- Presses twelve copper contact blades, side by side, on to a circuit breaker's bar and its fixed terminal.
- Wanted: about 48 N on each blade with the bar in, nowhere less than 35 N. Each blade must be pressed on its own.
- Datum: the flat underside of the bracket above the blades; y from the front edge of this flat.
- Bracket: flat for 42 mm along y and 96 mm across; bend radii begin beyond.
- Blades: 8 mm wide, pitch 8.35 mm. Each has its seat 5.5 mm below the bracket, y 15 to 23, between shoulders that stand 1.5 mm higher. The shoulders' flanks slope, and reach full height at y 12 and 26.
- When the bar leaves, the seats sink by 0.5 mm and must still be pressed.
- The place is indoors but warm, beside bars that carry 4000 A.
- 14,400 a year.

Twelve separate springs would be slow to fit, so this is one comb: twelve bowed leaves on a common spine, stamped from strip 0.5 mm thick. Stainless 301 is springy as rolled and needs no coating.

Slots 1 mm wide part the leaves. They run past the rear bend, so each leaf flexes alone, and leave a 5.5 mm spine to fix to the bracket. The front feet are free and slide as the bow flattens. The crown of the bow is 4 mm long, so the leaf's flanks clear the blades' shoulders by 0.25 mm. With a crown of 6 mm they would clear them by 0.02 mm only, and could ride on the shoulders instead of the seats.

A leaf is 7.35 mm wide and spans 32 mm between its feet. The front foot can turn, but the spine holds the rear one flat on the bracket. In 0.6 mm strip, its stiffness would therefore be 768 × 190,000 × 0.132 / (7 × 32³) = 84 N/mm. Bowed 1.3 mm further than it sits, it would press with 109 N, over twice the 48 N wanted, and the rear foot would be bent with about 1,500 MPa and take a set. A smaller bow alone doesn't help: 48 N would need 0.57 mm, and the seat sinks by 0.5 mm.

The strip is therefore 0.5 mm thick, and the leaves are bowed 1.0 mm further than they sit. The stiffness is then 768 × 190,000 × 0.0766 / (7 × 32³) = 49 N/mm, which gives 49 N. With the bar out, 0.5 mm remains, or 24 N. The rear foot is bent with 3 × 49 × 32 / 16 / 0.306 = 960 MPa, so the strip is to be rolled to 1,500 MPa tensile strength, with the leaves along the rolling direction.

The comb is 96 mm wide, as the bracket's bend radii begin there. This narrows the two outer leaves to 5.75 mm, and in 0.5 mm strip they press with 49 × 5.75 / 7.35 = 38 N, still above the 35 N asked.

CAD program (build123d, mm):

```python
"""Cluster spring. One bowed leaf for each blade, drawn as it sits pressed; free, it is bowed 1.0 further.
The bracket's underside lies on z = 17, and the front edge of its flat on y = 293"""

from math import atan2, cos, degrees, dist, radians, sin
from build123d import *

def polar(centre, radius, angle):
    return centre[0] + radius * cos(radians(angle)), centre[1] + radius * sin(radians(angle))


def heading(a, b):
    return degrees(atan2(b[1] - a[1], b[0] - a[0]))


def row(count, pitch, middle=0):
    return [middle + (k - (count - 1) / 2) * pitch for k in range(count)]


def about(middle, size):
    return middle - size / 2, middle + size / 2


FINGERS_X = row(12, 8.35)
BRACKET_Y = (293, 335)
BRACKET_Z = 17
LEAF_T = 0.5
FINGER_GAPS_X = [(a + b) / 2 for a, b in zip(FINGERS_X, FINGERS_X[1:])]
CUT = Mode.SUBTRACT
AXES = {"x": Vector(1, 0, 0), "y": Vector(0, 1, 0), "z": Vector(0, 0, 1)}
VIEWS = {"x": Plane.YZ, "y": Plane.XZ, "z": Plane.XY}
THROUGH = (-600, 600)


def view(axis, at):
    return Plane(AXES[axis] * at, VIEWS[axis].x_dir, VIEWS[axis].z_dir)


def pull(sketch, axis, span, mode):
    extrude(sketch.sketch, amount=span[1] - span[0], dir=AXES[axis], mode=mode)


def outline(corners):
    """A face through corners (u, v) or (u, v, radius)."""
    if sum(a[0] * b[1] - b[0] * a[1] for a, b in zip(corners, [*corners[1:], corners[0]])) < 0:
        corners = corners[::-1]
    with BuildSketch() as face:
        Polygon(*[c[:2] for c in corners], align=None)
        for radius in sorted({c[2] for c in corners if len(c) > 2}):
            spots = [c[:2] for c in corners if c[2:] == (radius,)]
            fillet([v for v in face.vertices() if any(dist((v.X, v.Y), s) < 1e-4 for s in spots)], radius)
    return face.sketch


def oblong(u, v, radius=0):
    return [(a, b, radius) if radius else (a, b) for a, b in ((u[0], v[0]), (u[1], v[0]), (u[1], v[1]), (u[0], v[1]))]


def prism(axis, span, *outlines, mode=Mode.ADD):
    faces = [outline(corners) for corners in outlines]
    with BuildSketch(view(axis, span[0])) as sketch:
        add(faces)
    pull(sketch, axis, span, mode)


def folded(axis, span, thickness, path, radius=None):
    """Bent sheet: path is the middle line of its section; the inside radius is one thickness unless given."""
    inside = radius or thickness
    ways = [heading(a, b) for a, b in zip(path, path[1:])]
    flanks = {1: [], -1: []}
    for point, before, after in zip(path, [ways[0], *ways], [*ways, ways[-1]]):
        bend = (after - before + 180) % 360 - 180
        for side, flank in flanks.items():
            corner = polar(point, thickness / 2 / cos(radians(bend / 2)), before + bend / 2 + 90 * side)
            flank.append((*corner, inside if bend * side > 0 else inside + thickness) if bend else corner)
    prism(axis, span, flanks[-1] + flanks[1][::-1])


(front, rear), foot, crown = BRACKET_Y, BRACKET_Z - LEAF_T / 2, 11.5 + LEAF_T / 2
with BuildPart() as comb:
    folded("x", about(0, 96), LEAF_T, [(front, foot), (296, foot), (310, crown), (314, crown), (328, foot), (rear, foot)], 2.5)
    prism("z", THROUGH, *[oblong(about(x, 1), (290, 329.5)) for x in FINGER_GAPS_X], mode=CUT)

result = comb.part
```
